A toy's motor turns this arm, which carries a hanging link 92 mm from the axis. Heights are from the shoulder under the drive's 4.4 mm square, which stands 7.5 mm high and narrows to 4.24 mm at its top. The shoulder is 6.3 mm wide, with a 0.2 mm bevel. Round the square is a well, 9.3 mm wide at its floor (-0.6 mm) and 9.6 mm at its mouth (+7.8 mm). The gearbox below reaches +9.4 mm, up to 50 mm out. The link seats from below at +9.5 mm by a pin 12 mm long: 5.2 mm thick over its first 3 mm, then 4.8 mm. A lug on the pin, 3.4 mm in radius, 5 mm long and 36° wide, must allow 30° of turn each way from straight outward. A child presses both joints together by hand, and friction must hold them. The drive gives up to 0.13 N·m; the link weighs less than 0.1 N. When the toy is lifted, a brush of less than 0.2 N hangs from the link too, 44 mm further out than the pin. To fit its box the arm may be 125 mm long. Yearly need: 50,000.

Reaching over the gearbox and down into the well calls for a high bar with a long boss at one end. I mould it in ABS, the bar open from below and the hub from above.

The bar's underside is at +16.5 mm, 7 mm above the gearbox. It is a channel 9.8 mm wide and 8 mm high with 2.8 mm walls. Even 0.3 N for link and brush, all of it 44 mm beyond the pin, would bend it by only 0.3 × 92² × (92/3 + 44/2) / (2200 × 240) = 0.25 mm. Overall length is 110 mm.

The hub's boss is 9 mm wide, tapers slightly to clear the well, and rests on the bevel of the drive's shoulder, since its mouth is 6.2 mm wide. That is 0.14 mm lower than drawn, and still 0.46 mm above the well's floor. Its square socket is 0.1 mm loose, with V-shaped ribs at the far end that are 0.15 mm tight at the square's top and 0.21 mm at their lower ends, so a child can seat it.

The tip's boss is 7 mm long, and its bore runs on into the bar to take the whole pin. The pocket for the lug spans 49° each way: 30° of swing, half the lug and 1° that the pocket's draft uses up. It also lets the link in one way only.

CAD program (CadQuery, mm):

```python
"""Arm. It turns about z and reaches along +x; z = 0 is the bar's underside."""

from math import copysign, radians, tan
import cadquery as cq

DRAFT = 1
FINE_DRAFT = 0.6
SLIP, RIB_R = 0.1, 0.3  # a push fit clears its mate by SLIP, but for short crush ribs
HAND_CRUSH, RIB_LAND, RIB_ANGLE = 0.15, 0.05, 60  # the pegs, pins and square that the child pushes home have lighter ribs, of V section
SQUARE = 4.4
SQUARE_L = 7.5
SQUARE_GRIP = 3
ARM_L = 92
ARM_W = 9.8
ARM_H = 8
ARM_WALL = 2.8
ARM_NOSE = 8.4
HUB_W, HUB_H, HUB_BACK, HUB_FRONT, BOSS_D, HUB_BOSS_L, TIP_BOSS_L = 11.8, 9, 10, 5.6, 9, 16.5, 7
TOP_PIN_D = 4.8
TOP_PIN_L = 12
TOP_PIN_GRIP = 2
LINK_SWING, STOP_R, STOP_L, STOP_ARC = 30, 3.4, 5, 36  # a lug on the upper pin runs in a pocket of the arm's boss, and fits no other way


def lean(height, angle=DRAFT):
    """How far a drafted wall moves over that height."""
    return height * tan(radians(angle))


def taper(width, length, radius, start, end, angle=DRAFT, x=0):
    """A block with rounded corners, centred on x, that narrows from height start to height end."""
    outline = cq.Sketch().rect(width, length)
    if radius:
        outline = outline.vertices().fillet(radius)
    return cq.Workplane("XY", origin=(x, 0, start)).placeSketch(outline).extrude(end - start, taper=angle)


def peg(diameter, start, end, angle=FINE_DRAFT, tip=0):
    """A round boss, pin or cored hole that narrows from start to end; tip chamfers its end."""
    r, way = diameter / 2 - lean(abs(end - start), angle), 1 if end > start else -1
    nose = [(r, end - way * tip), (r - tip, end)] if tip else [(r, end)]
    return (
        cq.Workplane("XZ")
        .polyline([(0, start), (diameter / 2, start), *nose, (0, end)])
        .close()
        .revolve(360, (0, 0), (0, 1))
    )


def hand_ribs(radius, start, end, count=4):
    """Crush ribs whose flanks are cut to a V, so that a child's thumb flattens them; they lead in at end."""
    half = RIB_LAND / 2 + lean(RIB_R, RIB_ANGLE / 2)
    apex = half / tan(radians(RIB_ANGLE / 2))
    flanks = (
        cq.Workplane("XY", origin=(0, 0, start))
        .polyline([(apex, 0), (0, half), (-apex, 0), (0, -half)])
        .close()
        .extrude(end - start)
    )
    rib = peg(2 * RIB_R, start, end, 0, 0.2).intersect(flanks).solids().val()
    return cq.Workplane("XY").polarArray(radius, 0, 360, count).eachpoint(lambda loc: rib.moved(loc))


def ribbed_bore(diameter, start, end, grip):
    """A hole for a pin of that diameter, with a lead-in at start and crush ribs over the length grip at its end."""
    mouth = diameter + SLIP + 2 * lean(abs(end - start), FINE_DRAFT)
    ribs = hand_ribs((diameter - HAND_CRUSH) / 2 + RIB_R, end, end - copysign(grip, end - start))
    return (
        peg(mouth, start, end)
        .cut(ribs)
        .union(peg(mouth + 0.6, start, start + copysign(0.5, end - start), 45))
    )


def bar(inset):
    length = ARM_L + ARM_NOSE - inset
    body = (
        taper(length + ARM_W, ARM_W - 2 * inset, ARM_W / 2 - inset - 0.2, 0, ARM_H - inset, x=length / 2)
        .faces(">Z").edges().fillet(4.2 - inset)
    )
    limits = taper(length, ARM_W + 2.6 - 2 * inset, 6 - inset, 0, ARM_H + 0.2 - inset, 8, x=length / 2)
    if not inset:
        limits = limits.faces(">Z").edges().fillet(2)
    return body.intersect(limits)


channel = (
    bar(ARM_WALL)
    .cut(taper(2 * HUB_FRONT + 1, HUB_W, 0, ARM_H, 0))
    .cut(peg(BOSS_D + 0.3, ARM_H, 0, DRAFT).translate((ARM_L, 0, 0)))
)

hub = (
    taper(2 * HUB_BACK + 4, HUB_W, HUB_W / 2 - 0.3, 0, HUB_H, x=2)
    .faces(">Z").edges().fillet(4.4)
    .intersect(taper(4 * HUB_BACK, 2 * HUB_W, 0, 0, HUB_H, x=HUB_FRONT - 2 * HUB_BACK))
)

pockets = (
    taper(HUB_BACK + 1.6, 8.6, 3.4, HUB_H, ARM_WALL, x=2.4 - (HUB_BACK + 1.6) / 2 + 0.8)
    .cut(taper(4 * HUB_BACK, 1.8, 0, 0, HUB_H, FINE_DRAFT))
)

spread = lean(BOSS_D, LINK_SWING + STOP_ARC / 2 + 1)
stop_pocket = peg(2 * (STOP_R + 0.15), -TIP_BOSS_L, STOP_L + 0.4 - TIP_BOSS_L).intersect(
    cq.Workplane("XY", origin=(0, 0, -TIP_BOSS_L))
    .polyline([(0, 0), (BOSS_D, -spread), (BOSS_D, spread)])
    .close()
    .extrude(STOP_L + 0.4, taper=FINE_DRAFT)
)

socket_end = SQUARE_L + 0.5 - HUB_BOSS_L
arm = (
    bar(0)
    .union(hub)
    .cut(channel)
    .cut(pockets)
    .union(peg(BOSS_D, 0, -HUB_BOSS_L, tip=0.4))
    .cut(taper(SQUARE + SLIP, SQUARE + SLIP, 0.5, -HUB_BOSS_L, socket_end, FINE_DRAFT))
    .cut(taper(SQUARE - 0.6, SQUARE - 0.6, 0.5, socket_end, -0.2, FINE_DRAFT))
    .union(
        hand_ribs(
            (SQUARE - HAND_CRUSH) / 2 - lean(SQUARE_L, FINE_DRAFT) + RIB_R,
            socket_end,
            socket_end - SQUARE_GRIP - 0.8,
        )
    )
    .cut(peg(SQUARE + 1.8, -HUB_BOSS_L, 1 - HUB_BOSS_L, 45))
    .union(peg(BOSS_D, 0, -TIP_BOSS_L, tip=0.3).translate((ARM_L, 0, 0)))
    .cut(
        ribbed_bore(TOP_PIN_D, -TIP_BOSS_L, TOP_PIN_L + 0.5 - TIP_BOSS_L, TOP_PIN_GRIP + 1)
        .translate((ARM_L, 0, 0))
    )
    .cut(stop_pocket.translate((ARM_L, 0, 0)))
)

result = arm
```
